- Job: the rear bridge of a body-worn frame. It joins two shoulder pedestals and carries an electronics box.
- Datum: middle of the line through both shoulder joints; x right, y forward, z up, in mm.
- Pedestals: flat faces at x = ±114. Each has a socket 11.2 by 35.2, 3.1 deep, with 15° tapered sides, centred at y −34, z −111, and three 4.5 holes at z −99, −111 and −123.
- Vest in front at y −26; box behind at y −42.
- Four M4 bolts from inside the vest pass through to the box, at x ±25, z −136 and −196.
- Two 4 mm leads climb past each end, near x ±96, z −93, and must be tied down.
- Neck: stay below z −100 within 50 of the middle.
- Load: up to 8 N m at each end about the fore-and-aft axis, with 16 N down.
- Indoors; two a year.

The vest and the box leave 16 mm between them, so the yoke is a 16 mm plate, sintered from PA12: two a year pay for no mould, and the tapered tenons come with the print.

Each end has a tenon that fits the pedestal's socket with 0.1 mm of play, so the screws carry pull and not shear. Taken about the lower edge of the end face, 8 N m puts about 140 N on the top screw. The threads are brass M4 inserts, 8 mm long. The 8 mm post and the 3 mm tenon together give 11 mm, enough for the insert and the screw's end.

Beside each post an opening leaves a sloping upper bar, 6.7 mm thick at its thinnest, which a cable tie can go round. The top edge dips to z −116 behind the neck. Below, the plate runs down to z −215, past the lower bolts. A 60 by 40 mm window between the upper and lower bolts takes out about 38 cm³ of nylon.

The part in FreeCAD (millimetres):

```python
"""Yoke."""

import math

import FreeCAD as App
import Part
from FreeCAD import Vector

CLEAR = {2: 2.4, 2.5: 2.9, 3: 3.4, 4: 4.5}  # clearance holes
INSERT_M4 = (5, 8)
DECK_REAR = -42
LEG_IN = 114
LEG_FOOT = -135
BAR_T = 16
BACK_Y = DECK_REAR + BAR_T
YOKE_SCREWS = (-99, -111, -123)
TENON = (11, 35)
TENON_H = 3
TENON_TAPER = 15
YOKE_TOP, YOKE_DIP, YOKE_FOOT, YOKE_POST = -82, -116, -215, 8
BOX_Z = -166
BOX_BOLTS = [(x, y) for x in (-25, 25) for y in (-30, 30)]


def bore(d, depth, at, along):
    return Part.makeCylinder(d / 2, depth, at, along)


def outline(points):
    """The corners of a profile on the back of the bar."""
    return [Vector(x, BACK_Y, z) for x, z in points]


def radius_arc(start, end, radius):
    """An arc that bulges to the right on the way from start to end."""
    chord = end - start
    sagitta = radius - math.sqrt(radius**2 - (chord.Length / 2) ** 2)
    side = Vector(chord.z, 0, -chord.x).normalize()
    return Part.Arc(start, (start + end) * 0.5 + side * sagitta, end).toShape()


def rounded(x, size, radius):
    """A rounded rectangle across the end of the yoke."""
    arcs = []
    for i, (sy, sz) in enumerate([(1, 1), (-1, 1), (-1, -1), (1, -1)]):
        centre = Vector(
            x,
            DECK_REAR + BAR_T / 2 + sy * (size[0] / 2 - radius),
            YOKE_SCREWS[1] + sz * (size[1] / 2 - radius),
        )
        angles = [math.radians(90 * i + a) for a in (0, 45, 90)]
        arcs.append([centre + Vector(0, radius * math.cos(a), radius * math.sin(a)) for a in angles])
    edges = []
    for i, arc in enumerate(arcs):
        edges.append(Part.Arc(*arc).toShape())
        edges.append(Part.LineSegment(arc[2], arcs[(i + 1) % 4][0]).toShape())
    return Part.Wire(edges)


def tenon():
    """It tapers into its socket, so that the screws carry no shear."""
    inset = TENON_H * math.tan(math.radians(TENON_TAPER))
    foot = rounded(LEG_IN, TENON, 3)
    tip = rounded(LEG_IN + TENON_H, [size - 2 * inset for size in TENON], 3 - inset)
    return Part.makeLoft([foot, tip], True, True)


post = LEG_IN - YOKE_POST
through = Vector(0, -BAR_T, 0)

# One half of the yoke
dip, top, corner, heel, instep, foot, middle = outline([
    (0, YOKE_DIP),
    (post, YOKE_TOP),
    (LEG_IN, YOKE_TOP),
    (LEG_IN, LEG_FOOT),
    (96, LEG_FOOT),
    (42, YOKE_FOOT),
    (0, YOKE_FOOT),
])
side = Part.Wire([
    radius_arc(dip, top, 182),
    Part.LineSegment(top, corner).toShape(),
    Part.LineSegment(corner, heel).toShape(),
    Part.LineSegment(heel, instep).toShape(),
    radius_arc(instep, foot, 110),
    Part.LineSegment(foot, middle).toShape(),
    Part.LineSegment(middle, dip).toShape(),
])
half = Part.Face(side).extrude(through)

# The window is rounded at every corner but the one at x = 93
points = outline([(post, -92), (post, -127), (93, -127), (64, -146), (64, -113)])
window = Part.Face(Part.makePolygon(points + points[:1])).extrude(through)
corners = [e for e in window.Edges if e.BoundBox.YLength > 1 and abs(e.CenterOfMass.x - 93) > 1]
half = half.cut(window.makeFillet(2, corners))

half = half.fuse(tenon()).removeSplitter()
for z in YOKE_SCREWS:
    seat = Vector(LEG_IN + TENON_H, DECK_REAR + BAR_T / 2, z)
    half = half.cut(bore(*INSERT_M4, seat, Vector(-1, 0, 0)))
    half = half.cut(bore(4, TENON_H + YOKE_POST, seat, Vector(-1, 0, 0)))

yoke = half.fuse(half.mirror(Vector(0, 0, 0), Vector(1, 0, 0))).removeSplitter()

for x, z in BOX_BOLTS:
    yoke = yoke.cut(bore(CLEAR[4], BAR_T, Vector(x, DECK_REAR, BOX_Z + z), Vector(0, 1, 0)))

opening = Part.makeBox(60, BAR_T, 40, Vector(-30, DECK_REAR, BOX_Z - 20))
opening = opening.makeFillet(6, [e for e in opening.Edges if e.BoundBox.YLength > 1 and e.BoundBox.XLength < 1 and e.BoundBox.ZLength < 1])
yoke = yoke.cut(opening)

result = yoke
Part.show(result)
```
